Thin leads run inside the links of a robot arm and pass through its joints, where they twist. Beside each joint they must be held, so that the twist doesn't work its way to the plugs. One clip should serve all three places.

Each place is a flat aluminium boss about 6 mm long in the direction of the leads. With the middle of the leads as datum, an M2 thread lies 5 mm to one side; it is good for 3.6 mm of depth. One place has three leads of 1.4 mm side by side at 1.6 mm pitch. The other two have a single 1.6 mm lead. The insulation is soft and must not be cut. The pull is only what the twist gives, and nothing else touches the clip. We need 120 a year.

Three leads at 1.6 mm pitch take up 4.6 mm, so the clip gets a channel 4.8 mm wide across its underside. The depth is 1.2 mm: it presses the 1.4 mm leads by 0.2 mm and the single 1.6 mm lead by 0.4 mm, enough to grip soft insulation in all three places.

The block is 6 × 11.2 × 3 mm, the length matching the boss. One M2 × 6 screw through a 2.4 mm hole holds it; 3 mm of it lies in the clip and 3 mm in the thread. There is 1.4 mm of plastic on either side of the hole, toward the channel and toward the end.

I print it solid in PETG, which gives a little under the screw rather than cracking. It lies with the channel upward, so the channel needs no support. For a piece this small, at 120 a year, a mould would not pay.

The model, in build123d:

```python
"""Lead clip."""

import math
from build123d import *

CLEAR = {2: 2.4, 2.5: 2.9, 3: 3.4, 4: 4.5, 5: 5.5, 6: 6.6}
CLIP = (6, 11.2, 3)
CLIP_MIDDLE = (0, 2)
CLIP_SCREW = (0, 5)
CLIP_WAY = (4.8, 1.2)
ADD = Mode.ADD
CUT = Mode.SUBTRACT
STANDING = (Align.CENTER, Align.CENTER, Align.MIN)


def rounding(before, corner, after, r):
    """Start, middle and end of the arc that rounds a corner; a negative r gives a chamfer's ends."""
    a, b = (before - corner).normalized(), (after - corner).normalized()
    half = math.acos(max(-1, min(1, a.dot(b)))) / 2
    run = r / math.tan(half) if r > 0 else -r
    return corner + a * run, corner + (a + b).normalized() * (r / math.sin(half) - r) if r > 0 else None, corner + b * run


def edges_along(roundings):
    edges = []
    for (start, middle, end), following in zip(roundings, [*roundings[1:], None]):
        if (start - end).length > 1e-6:
            edges.append(Edge.make_line(start, end) if middle is None else Edge.make_three_point_arc(start, middle, end))
        if following and (end - following[0]).length > 1e-6:
            edges.append(Edge.make_line(end, following[0]))
    return edges


def outline(corners):
    """A face through (x, y) or (x, y, r): r rounds the corner, and a negative r chamfers it."""
    if sum(a[0] * b[1] - a[1] * b[0] for a, b in zip(corners, [*corners[1:], corners[0]])) < 0:
        corners = corners[::-1]
    points = [Vector(c[0], c[1]) for c in corners]
    ends = [rounding(points[k - 1], points[k], points[(k + 1) % len(points)], corner[2] if len(corner) > 2 else 0) for k, corner in enumerate(corners)]
    face = Face(Wire(edges_along([*ends, (ends[0][0], None, ends[0][0])])))
    return face if face.normal_at().Z > 0 else -face


def rounded_box(size, r, centre=(0, 0)):
    return outline([(centre[0] + i * size[0] / 2, centre[1] + j * size[1] / 2, r) for i, j in ((-1, -1), (1, -1), (1, 1), (-1, 1))])


def slab(face, z0, z1, mode=ADD, taper=0, plane=Plane.XY):
    """The face extruded from z0 to z1 along the plane's normal."""
    face = face.faces()[0] if z1 > z0 else -face.faces()[0]
    extrude(plane.offset(z0) * face, abs(z1 - z0), taper=taper, mode=mode)


def posts(places, d, z0, z1, mode=ADD):
    with Locations(*[(x, y, min(z0, z1)) for x, y in places]):
        Cylinder(d / 2, abs(z1 - z0), align=STANDING, mode=mode)


def holes(places, d, z0, z1):
    posts(places, d, z0, z1, CUT)


length, width, height = CLIP
with BuildPart() as clip:
    slab(rounded_box((length, width), 0.5, CLIP_MIDDLE), 0, height)
    Box(length, *CLIP_WAY, align=STANDING, mode=CUT)
    holes([CLIP_SCREW], CLEAR[2], 0, height)

result = clip.part
```
